- Front, top and rear of a vented hydraulic oil tank, welded to a floor plate and two flat side plates 191 mm apart.
- The tank must hold 20 l of oil and 11 l of air.
- Datum: floor's top, front wall, middle of the width (left positive).
- Room: a fan 485 behind the front. A swinging cylinder needs everything kept under a line from 294 up at the front to 464 up, 233 behind it.
- On top: return filter, 80 mm body, 335 back, 23.5 right; level sender, 16 mm, 261 back, 59.5 right. Both are screwed to a 12 mm flange that is welded on the roof.
- In front: M20 sight-glass sockets, 170 and 257 up, 6.5 left; drain connector of 10 mm bore, 137 up, 71.5 left.
- Warm oil, 0.1 bar, vibration.
- 150 a year.

Thirty-one litres between sides 191 mm apart needs about 0.162 m² of profile. A box 420 long and 452 high, with its upper front corner cut off by the cylinder's line, has 0.170 m², or 32 l. The slope runs parallel to that line, 10 mm under it.

I bend front, slope, roof and rear from one strip of 3 mm S355, so the only seams are at the sides and floor, where a welder reaches them from outside. The three bends have 6 mm inside radius. At 0.1 bar the sheet is hardly loaded; 3 mm is for sound welding and for the sockets' pull.

All openings are laser-cut in the flat: 82 mm for the filter, 20 for the sender, two of 20 for the sight glasses, and 10 for the drain, equal to its connector's bore.

The part in FreeCAD (millimetres):

```python
"""Tank shell, in the machine's coordinates: x forward, y left, z up. The brief's datum lies at (-85, -106.5, 598)."""

import math
import FreeCAD as App
import Part
from FreeCAD import Vector

X, Y, Z = Vector(1, 0, 0), Vector(0, 1, 0), Vector(0, 0, 1)
HOSE = 16
SUCTION_HOSE = 42
HOSE_BORE = {HOSE: 10, SUCTION_HOSE: 32}
PAD_Z = 592
TANK_SIDE = [(-505, PAD_Z + 6), (-85, PAD_Z + 6), (-85, 880), (-318, 1050), (-505, 1050)]  # the slope clears the swinging cylinder
TANK_Y = (-205, -8)
TANK_T = 3
TANK_BEND = 6
OIL_LEVELS, SIGHT_Y = (855, 768), -100
TANK_SOCKET = (20, 32, 15)
FILTER_AT = (-420, -130)
FILTER_D = 80
SENDER_AT = (-346, -166)
SENDER_D = 16
DRAIN_AT = (-35, 735)


def outline(nodes):
    """A face through corners, each given as a point and the radius that rounds it."""
    bends = []
    for k, (corner, radius) in enumerate(nodes):
        if not radius:
            bends.append((corner, corner, corner))
            continue
        before = (corner - nodes[k - 1][0]).normalize()
        after = (nodes[(k + 1) % len(nodes)][0] - corner).normalize()
        half = before.getAngle(after) / 2
        back = radius * math.tan(half)
        inward = (after - before).normalize()
        middle = corner + inward * (radius / math.cos(half) - radius)
        bends.append((corner - before * back, middle, corner + after * back))
    edges = []
    for (corner, radius), bend, following in zip(nodes, bends, bends[1:] + bends[:1]):
        if radius:
            edges.append(Part.Arc(*bend).toShape())
        edges.append(Part.LineSegment(bend[2], following[0]).toShape())
    return Part.Face(Part.Wire(edges))


def folded(path, t, r, y):
    """The section of a bent sheet: the path is its outer face, the metal lies to the left, r is the inside radius."""
    points = [Vector(px, y, pz) for px, pz in path]
    lefts = [(b - a).cross(Y).normalize() for a, b in zip(points, points[1:])]
    near, far = [(points[0], 0)], [(points[0] + lefts[0] * t, 0)]
    for p, a, b in zip(points[1:], lefts, lefts[1:]):
        near.append((p, r + t))
        far.append((p + (a + b) * (t / (1 + a.dot(b))), r))
    near.append((points[-1], 0))
    far.append((points[-1] + lefts[-1] * t, 0))
    return outline(near + far[::-1])


def sight_seats():
    """Where the sight glasses' sockets sit on the tank's front."""
    return [Vector(TANK_SIDE[1][0], SIGHT_Y, z) for z in OIL_LEVELS]


section = folded(TANK_SIDE[1:] + TANK_SIDE[:1], TANK_T, TANK_BEND, TANK_Y[1] - TANK_T)
shell = section.extrude(Y * -(TANK_Y[1] - TANK_Y[0] - 2 * TANK_T))

roof = TANK_SIDE[-1][1]
holes = [
    Part.makeCylinder((FILTER_D + 2) / 2, TANK_T, Vector(*FILTER_AT, roof), Z * -1),
    Part.makeCylinder((SENDER_D + 4) / 2, TANK_T, Vector(*SENDER_AT, roof), Z * -1),
]
for seat in sight_seats():
    holes.append(Part.makeCylinder(TANK_SOCKET[0] / 2, TANK_T, seat, X * -1))
holes.append(Part.makeCylinder(HOSE_BORE[HOSE] / 2, TANK_T, Vector(TANK_SIDE[1][0], *DRAIN_AT), X * -1))

result = shell.cut(holes)
Part.show(result)
```
